Carries one driven hub wheel of a 50 kg robot and lets it follow the floor. Positions are behind and above the pivot axis.

- Pivot: two flanged bushes, 16 mm outside, 12 mm long, pressed in from either side.
- Wheel axle at 92, 43: 15 mm thick, 28 mm from shoulder to thread, with a flat facing rearward 6.5 mm from its axis. A plate, held by two M5 screws 13 mm above and below, presses on the flat.
- Coil spring, 24 mm outside, stands at 84, 62 and pushes down with 66 N.
- Rubber buffers, 20 mm across: one above at 40, its face at 36; one below at 84, its face at 3.
- Travel: 5.5° down, 8.7° up.
- Wheel load up to 245 N, with 118 N fore and aft at the floor, 85 mm below the axle. The wheel's middle is 43.5 mm outboard of the arm's.
- Left and right wheels are mirror images.
- 200 a year.

The axle's shoulder and thread fix the thickness at 28 mm. I mill the arm from 6061 plate. Both seats are reamed in the set-up that cuts the outline, which keeps pivot and axle parallel. The shape is symmetrical about its mid-plane, so one piece serves left and right.

The axle's seat breaks out through the rear face. That face stops 0.5 mm short of the flat, so the plate presses on the axle and not on the arm. The M5 threads run 14 mm deep into the metal behind.

A pocket 25 mm wide and 4 mm deep keeps the spring in place. A step 28 mm above the pivot meets the upper buffer, and a heel 12 mm above it meets the lower one.

The neck ahead of the axle is about 19.5 mm thick. There 245 N × 29 mm and 118 N × 62 mm add up to 14.4 N m, or 14,400/1,775 = 8 N/mm² in bending. The wheel stands 43.5 mm outboard, so 245 N also twists the neck with 10.7 N m, or 10,700/2,430 = 4.4 N/mm² in shear, and 118 N bends it sideways with 5.1 N m, or 5,100/2,550 = 2 N/mm². Together that is at most √(10² + 3 × 4.4²) = 13 N/mm², and 6061-T6 yields at about 240. Seats and stops set the size, not strength.

CAD program (build123d, mm):

```python
"""Swing arm. The same on both sides; X runs through its middle. The axle's seat is open to the rear, where its flat stands out.
Y points to the rear and Z up from the floor; the pivot axis lies at y = -40, z = 42."""

import math
from collections import namedtuple
from build123d import *

PITCH = {3: 0.5, 4: 0.7, 5: 0.8, 6: 1.0}
WHEEL_D = 170
AXLE_Y = 52
AXLE_D = 15
AXLE_FLAT = 6.5
AXLE_Z = WHEEL_D / 2
CLAMP_SCREWS = [(0, 13), (0, -13)]
CLAMP_GAP = 0.5
PIVOT_Y = -40
PIVOT_Z = 42
BUSH_D = 16
SWING_THICK = 28
SWING_TOP = 108
SWING_STEP = 70
SWING_HEEL = 54
SWING_REAR = AXLE_Y + AXLE_FLAT - CLAMP_GAP
SWING_OUTLINE = ((-55, 57, 14), (-55, 27, 14), (-34, 27, 12), (30, SWING_HEEL, 20), (SWING_REAR, SWING_HEEL, 2), (SWING_REAR, SWING_TOP, 1), (28, SWING_TOP, 3), (24, SWING_STEP, 9), (-14, SWING_STEP, 20))
SPRING_Y = 44
SPRING_POCKET = (25, 4)
TOP = (Align.CENTER, Align.CENTER, Align.MAX)


def tan(degrees):
    return math.tan(math.radians(degrees))


def outline(*corners):
    """A closed outline through corners (u, v) or (u, v, radius)."""
    face = Face(Wire.make_polygon([c[:2] for c in corners]))
    for c in (c for c in corners if len(c) > 2):
        face = face.fillet_2d(c[2], [min(face.vertices(), key=lambda v: math.dist((v.X, v.Y), c[:2]))])
    return face if face.normal_at().Z > 0 else -face


Hole = namedtuple("Hole", "at along d depth thread reamed blind", defaults=(0, False, False))  # thread: the length that is tapped, all of it if as deep as the hole; blind: a plain hole that ends in the drill's point


def bores(holes):
    """The room that drilled, tapped and reamed holes take; a blind tapped hole runs on at the core size and ends in the drill's point."""
    solids = []
    for hole in holes:
        plane = Plane(hole.at, z_dir=hole.along)
        solids.append(Solid.make_cylinder(hole.d / 2, (hole.thread or hole.depth) + 1, plane.offset(-1)))
        if hole.blind or 0 < hole.thread < hole.depth:
            core = (hole.d - (0 if hole.blind else PITCH[hole.d])) / 2
            solids += [Solid.make_cylinder(core, hole.depth, plane), Solid.make_cone(core, 0, core * tan(31), plane.offset(hole.depth))]
    return solids


def turned(*section):
    """A body turned about Z from its half section, as (diameter, z) or (diameter, z, radius)."""
    return Solid.revolve(Plane.XZ * outline(*((d / 2, *rest) for d, *rest in section)), 360, Axis.Z)


def facing(at, way, across=None):
    """The place of a piece whose Z points the given way."""
    return Plane(at, x_dir=across, z_dir=way).location


def swing_arm_holes():
    return [Hole((x, SWING_REAR, AXLE_Z + z), (0, -1, 0), 5, 17, 14) for x, z in CLAMP_SCREWS]


half = SWING_THICK / 2
with BuildPart() as arm:
    with BuildSketch(Plane.YZ):
        add(outline(*SWING_OUTLINE))
    extrude(amount=half, both=True)
    for y, z, d in ((PIVOT_Y, PIVOT_Z, BUSH_D), (AXLE_Y, AXLE_Z, AXLE_D)):
        seat = turned((0, -half), (d + 1, -half), (d, 0.5 - half), (d, half - 0.5), (d + 1, half), (0, half))
        add(seat.moved(facing((0, y, z), (1, 0, 0), (0, 1, 0))), mode=Mode.SUBTRACT)
    with Locations((0, SPRING_Y, SWING_TOP)):
        Cylinder(SPRING_POCKET[0] / 2, SPRING_POCKET[1], align=TOP, mode=Mode.SUBTRACT)
    add(bores(swing_arm_holes()), mode=Mode.SUBTRACT)

result = arm.part
```
